- Connects the plus end of one AA cell to the minus end of the next, in the battery bay of a small floor robot.
- Datum: the point midway between the two cell axes, which lie 7.7 mm to each side.
- Slot in the bay's end wall: 27.4 mm wide and 0.5 mm deep, from 7.55 mm above the axes down to the door at 7.35 mm below. The piece enters from the door's side. Lips 1 mm thick cover 1.2 mm of the slot at each side and keep the piece against the wall.
- The wall has a window on the midline, 3.8 mm wide, with its sill 3.2 mm below the axes.
- A coil spring, 4.4 mm inside, is soldered on at the minus cell and presses with 5 N.
- Current: 0.21 A running, about 0.6 A with the motor stalled.
- It must stay in when cells are pulled out, year after year.
- Quantity: 120,000 a year.

Current, a spring catch and solder have to share one thin piece, so I stamp it from 0.4 mm spring steel in a progressive die and plate it with nickel.

Two pips, 0.45 mm high, stand on the cell axes. One touches the plus cap. The other is 4.1 mm across at its foot and centres the 4.4 mm spring for soldering.

Small teeth on the edges make the plate 27.48 mm wide, so it bites into the slot. I don't trust that alone against years of cell changes. A barb 3 mm wide is cut free on three sides and set back 4.5° over 8 mm, so its tip stands 0.63 mm behind the plate. It springs into the window and lands over the sill.

On the way in it bends about 0.53 mm. The strain is 3 × 0.4 × 0.53 / (2 × 8²) = 0.5%, or about 1,000 MPa, which soft strip would not survive. A 1.6 mm hole pilots the strip in the die.

The part in CadQuery (millimetres):

```python
"""Bridge contact. The origin lies midway between the cell axes, on the plate's back; x runs across, y up, and the pips point toward +z."""

from math import cos, radians, sin, tan
import cadquery as cq

WALL = 1.5
UNDER_Z = 2.5  # ground clearance
FLOOR_Z = UNDER_Z + WALL
END_PLAY = 0.3
CELL_PITCH, CELL_Z = 15.4, 11.35
BAY_ROOF_Z = 18.9
PLATE_T, PLATE_W, PLATE_TOOTH = 0.4, 12, 0.08
PLATE_UP, PLATE_DOWN = BAY_ROOF_Z - CELL_Z, CELL_Z - FLOOR_Z - END_PLAY  # shut in between the bay's roof and the door
PIP_D, PIP_H = 3.2, 0.45
LANCE_W, LANCE_GAP, LANCE_ANGLE = 3, 0.8, 4.5  # the sprung barb of a bridge plate
LANCE_ROOT, LANCE_BEND, LANCE_TIP = 5.5, 5, -3  # above the cells' axes
TAG_HOLE = 1.6


def slope(angle):
    return tan(radians(angle))


def polar(r, angle):
    return r * cos(angle), r * sin(angle)


def mirrored(half):
    """A closed outline from its right half."""
    return [*half, *((-x, y) for x, y in reversed(half))]


def peg(d, tip, root, draft):
    """A boss or a cored hole: d across at height tip, widening toward height root."""
    points = [(0, tip), (d / 2, tip), (d / 2 + abs(root - tip) * slope(draft), root), (0, root)]
    return cq.Workplane("XZ").polyline(points).close().revolve(360, (0, 0, 0), (0, 1, 0))


def plate_outline(width):
    """A plate with a tooth on each edge that bites into its slot."""
    edge = width / 2
    return mirrored([(edge - 0.2, -PLATE_DOWN), (edge - 0.2, -3), (edge + PLATE_TOOTH / 2, -3), (edge + PLATE_TOOTH / 2, 2), (edge - 0.2, 4), (edge - 0.2, PLATE_UP - 1), (edge - 1, PLATE_UP)])


BRIDGE_PLATE = plate_outline(PLATE_W + CELL_PITCH)
BRIDGE_PIPS = [(-CELL_PITCH / 2, 0), (CELL_PITCH / 2, 0)]
BRIDGE_HOLE = (0, -5.4)

plate = (
    cq.Workplane("XY")
    .polyline(BRIDGE_PLATE).close()
    .pushPoints([BRIDGE_HOLE]).circle(TAG_HOLE / 2)
    .pushPoints([(0, (LANCE_ROOT + LANCE_TIP - LANCE_GAP) / 2)])
    .rect(LANCE_W + 2 * LANCE_GAP, LANCE_ROOT - LANCE_TIP + LANCE_GAP)
    .extrude(PLATE_T)
)
for x, y in BRIDGE_PIPS:
    plate = plate.union(peg(PIP_D, PLATE_T + PIP_H, PLATE_T, 45).translate((x, y, 0)))
    plate = plate.cut(peg(PIP_D, PIP_H, 0, 45).translate((x, y, 0)))

reach, drop = polar(LANCE_BEND - LANCE_TIP, radians(LANCE_ANGLE))
back = [(LANCE_ROOT, 0), (LANCE_BEND, 0), (LANCE_BEND - reach, -drop)]
barb = (  # the barb, set back toward the bay's wall
    cq.Workplane("YZ")
    .polyline([*back, *((y, z + PLATE_T) for y, z in reversed(back))]).close()
    .extrude(LANCE_W / 2, both=True)
)

result = plate.union(barb)
```
